A jib's boom swings on this upright member between two bearings. Heights count from its lower end.

- Bearings: 35 mm bore, inner rings 45 mm across, centres at -14 and 584 mm. The member stands on the lower ring; the upper ring's face is at 570 mm and must stay clear by about 5 mm.
- Pins: 35 mm, one through each bearing, entering 67 mm below and 62 mm above. Each has a groove for an M8 set screw, centred about 35 mm from the member's end.
- Boom parts are welded around it up to a height of 453 mm; their holes suit a 60 mm outside diameter.
- Load: 14.5 kN sideways at each bearing, in opposite directions.
- A 10 mm air hose comes up through the lower pin and leaves toward the boom at 141 mm. It twists as the boom swings.
- An M6 wire end screws in at 171 mm, on the same side.
- 150 a year.

Above the last weld 131 mm stand free under the upper bearing, so the bending there is 14.5 kN x 0.131 m = 1.9 kN m. A 60 mm tube with a 28 mm bore has 20.2 cm³, which gives 94 MPa. S355 carries that, and the bore leaves the hose room to twist.

I turn it from heavy tube, 565 mm long, which leaves the 5 mm under the upper ring. Each end has a socket of 35.1 mm, 72 mm deep, so a pin is held over nearly two diameters. A nose 45 mm across and 2 mm high touches only the bearing's inner ring and keeps the rest off the seals.

The cross holes are drilled in a jig: M8 at 35 mm from each end for the set screws, 20 mm for the hose and M6 for the wire. Both ends are alike.

The model, in OpenSCAD:

```openscad
// Pivot tube.

$fn = 96;
eps = 0.01;

M6 = 6;
M8 = 8;
LEAD = 1; // lead-in chamfers
HEIGHT = 3435;
BRACKET_T = 40;
BRACKET_Z = 2785;
SLEW_HUB_D = 45;
BOOM_Z = 2850;
POST_D = 60;
// it stands on the lower bearing and floats in the upper one
POST_BORE = 28;
POST_FLOAT = 5;
// each pin lies nearly two diameters deep in it
POST_SEAT_D = 35.1;
POST_SEAT = 72;
POST_NOSE = 2;
POST_SCREW = 35;
POST_HOSE_D = 20;
POST_HOSE_Z = 116;
POST_Z = BRACKET_Z + BRACKET_T - BOOM_Z;
POST_L = HEIGHT - BRACKET_T - POST_FLOAT - BOOM_Z - POST_Z;
WIRE_Z = 146;

function reversed(v) = [for (i = [len(v) - 1 : -1 : 0]) v[i]];

// The section of a round piece, from points [diameter, z].
module half_section(points) {
    polygon([for (p = points) [p[0] / 2, p[1]]]);
}

// From the tube's axis out through its wall, along +z.
module pocket(d) {
    cylinder(d = d, h = POST_D / 2 + eps);
}

POST_END = [
    [SLEW_HUB_D, 0],
    [SLEW_HUB_D, POST_NOSE],
    [POST_D - 2 * LEAD, POST_NOSE],
    [POST_D, POST_NOSE + LEAD]
];
POST_SOCKET = [
    [POST_SEAT_D + 2 * LEAD, 0],
    [POST_SEAT_D, LEAD],
    [POST_SEAT_D, POST_SEAT],
    [POST_BORE, POST_SEAT]
];
POST_SCREWS_Z = [POST_SCREW, POST_L - POST_SCREW];

half = concat(reversed(POST_SOCKET), POST_END);

difference() {
    rotate_extrude()
        half_section(concat(half, [for (p = reversed(half)) [p[0], POST_L - p[1]]]));

    translate([0, 0, WIRE_Z - POST_Z])
        rotate([0, 90, 0])
            pocket(M6);

    translate([0, 0, POST_HOSE_Z - POST_Z])
        rotate([0, 90, 0])
            pocket(POST_HOSE_D);

    for (z = POST_SCREWS_Z)
        translate([0, 0, z])
            rotate([-90, 0, 0])
                pocket(M8);
}
```
